On each side of a robotic mower's nose a live contact touches the charging station's spring as the mower drives in; 12,000 a year in all. Places here count from the rear fixing screw, x forward and y outward. A second 2.9 mm screw is at (31, −2), and the supply lead's clinched M3 standoff needs a 4.2 mm hole at (16, −2). The contact lies flat between the nose and a plastic fin whose outer edge runs from (−11, 18) to (48, 9) and then slants in to (61, −1); the fin's inner edge is at y = −9. The gap between them is 1.5 mm. The spring presses inward and slides rearward along the edge, several times a day, in rain. Current is up to 3 A at 24 V.

Only the outer edge works, so it has to stand proud of the fin and let the spring climb gently. I run it from y = 10.5 mm in front to 18.8 mm at the rear. Over 67 mm that is a slope of 7 degrees. It stands 1.1 mm outside the fin at the rear and 2.7 mm at (48, 9), but where the fin slants in, the strip's front corner sticks out 9 mm.

The rest is a flat plate, 1.5 mm thick to fill the gap, with two 3.2 mm screw holes and one of 4.2 mm for the standoff. Its corners have a 2 mm radius, but at the front one that helps only a spring that arrives within 2 mm of the outer edge; farther in, it strikes the square front end and catches. So that corner must be cut off from (48, 11.7) to (58, 4), along the fin's slant. Phosphor bronze conducts 3 A easily at this section, stands the rubbing and doesn't rust. A flat piece with three holes is one stroke of a compound die, and because it has no bends, the same blank turned over fits the other side.

CAD program (OpenSCAD, mm):

```openscad
// Charging strip, the left one. x runs forward and y outward, but the rear fixing screw lies at (456, 34), not at the origin.

$fn = 96;

STRIP_THICK = 1.5;
FIN = [[445, 25], [517, 25], [517, 33], [504, 43], [445, 52]];
FIN_SCREWS = [[456, 34], [487, 32]];
FIN_LEAD = [472, 32];
STANDOFF = 4.2;  // the strip's terminal: a clinched M3 standoff (diameter) with a ring terminal
CLEAR = 3.2;
CORNER_RADIUS = 2;

// Its outer edge stands proud of fin and nose, and the station's contact spring slides on it.
module strip_outline() {
    polygon([
        FIN[0] + [2, 0.5],
        [FIN[3].x - 3, FIN[0].y + 0.5],
        FIN[3] + [-3, 1.5],
        FIN[4] + [2, 0.8]
    ]);
}

module strip() {
    linear_extrude(STRIP_THICK)
        difference() {
            offset(r = CORNER_RADIUS) offset(delta = -CORNER_RADIUS) strip_outline();
            for (p = FIN_SCREWS)
                translate(p) circle(d = CLEAR);
            translate(FIN_LEAD) circle(d = STANDOFF);
        }
}

strip();
```
